- Job: close the right flank of a delivery robot's base, beside wheel and battery, and carry its side sensors. Datum: robot centre at the floor, x right, y rearward.
- Outer face x 210. Space from z 40 to the sill ring at z 248.
- The end covers, 3 thick, meet it along slanted edges: y −75 at z 40 to −126 at z 220 in front, and 135 to 70 behind. Above z 224 are scanner slits that end at y −126 and 70.
- M4 screws come from below at x 198, y −22 and 66, into a plate with its underside at z 43. A rim presses up at z 40.
- The tyre's outer face is at x 187.
- Range sensors, bodies 11.8 × 9.8, at y −52, 28 and 108, z 56. Ultrasonic heads, 10 across, at y 1 and 23, z 203.
- Flame rating UL 94 V-0.
- 3,000 a year.

With screws only at the foot, the skirt's upper part has to be held by its neighbours. I give it a lap along each slanted edge, from z 70 to 180. It is a 2 mm tongue that reaches 7 past the skirt's edge, behind the end cover, so the covers keep the skirt from springing outward and little light shows through the seam.

It is moulded in V0 PC-ABS, 3 thick. Tongues, lugs and holes all face sideways, so the mould opens straight with no slides. The tongues lie beyond the skirt's own edge, which keeps them free of undercuts.

Two lugs, 3 thick, fill the space between rim and plate. Their slots are open at the end, so the skirt pushes on from the side. The lugs end at x 192, 5 clear of the tyre. The top stops at 247.8, just under the sill ring, and closes the flank between the scanner slits. Sensor openings are 12 × 10 and 10.4 across.

The model, in CadQuery:

```python
"""Right skirt."""

from math import radians, tan
import cadquery as cq

WIDTH = 420
HX = WIDTH / 2
WALL = 3
DRAFT = tan(radians(0.7))
SKIRT_Z = 40
SLIT_Z0, SLIT_Z1 = 224, 248
SLIT_FRONT, SLIT_REAR = 126, 70  # from the middle to the ends of the two lidar slits
FOOT_FRONT, FOOT_REAR = 75, 135  # from the middle to the lower ends of the slanted seams
RANGE_YS, RANGE_Z = (-52, 28, 108), 56
SONAR_Y, SONAR_Z, SONAR_BASE = 12, 203, 22
BASE_T = 4
BASE_Z = SKIRT_Z + WALL
BASE_TOP = BASE_Z + BASE_T
LUG_X = 198
LUG_Y = 22
RIM_SCREWS = [(LUG_X, -LUG_Y), (LUG_X, 3 * LUG_Y)]

TONGUE_X = (HX - 6, HX - 4)  # tongues lie behind the neighbouring cover


def rib(y0, y1, z0, z1, root, tip):
    """A drafted block along X, narrowing from root to tip."""
    d = DRAFT * abs(tip - root)
    w, h = y1 - y0, z1 - z0
    return (
        cq.Workplane("YZ", origin=(root, (y0 + y1) / 2, (z0 + z1) / 2))
        .rect(w, h)
        .workplane(offset=tip - root)
        .rect(w - 2 * d, h - 2 * d)
        .loft(ruled=True)
    )


def make_right_skirt():
    knee, inner = SLIT_Z0 - WALL - 1, HX - WALL
    top = SLIT_Z1 - 0.2

    def lap(end, slit, foot, a, b, x0, x1):
        """A strip along a slanted seam, from a to b past it."""
        edge = [(foot + (slit - foot) * (z - SKIRT_Z) / (knee - SKIRT_Z), z) for z in (70, 180)]
        points = [(end * (y + a), z) for y, z in edge] + [(end * (y + b), z) for y, z in edge[::-1]]
        return cq.Workplane("YZ", origin=(x0, 0, 0)).polyline(points).close().extrude(x1 - x0)

    skirt = (
        cq.Workplane("YZ", origin=(inner, 0, 0))
        .polyline(
            [
                (-FOOT_FRONT, SKIRT_Z),
                (FOOT_REAR, SKIRT_Z),
                (SLIT_REAR, knee),
                (SLIT_REAR, top),
                (-SLIT_FRONT, top),
                (-SLIT_FRONT, knee),
            ]
        )
        .close()
        .pushPoints([(y, RANGE_Z) for y in RANGE_YS])
        .rect(12, 10)
        .pushPoints([(SONAR_Y + s * SONAR_BASE / 2, SONAR_Z) for s in (-1, 1)])
        .circle(10.4 / 2)
        .extrude(WALL)
    )

    for seam in ((-1, SLIT_FRONT, FOOT_FRONT), (1, SLIT_REAR, FOOT_REAR)):  # laps and lugs
        skirt = skirt.union(lap(*seam, -2.6, 0, TONGUE_X[0], inner))
        skirt = skirt.union(lap(*seam, -2.6, 7, *TONGUE_X))
    for x, y in RIM_SCREWS:
        skirt = skirt.union(rib(y - 10, y + 10, SKIRT_Z - 0.05, BASE_Z + 0.05, inner + 0.5, x - 6))
        skirt = skirt.cut(rib(y - 2.4, y + 2.4, SKIRT_Z - 2, BASE_TOP, x - 7, x + 2.3))
    return skirt


result = make_right_skirt()
```
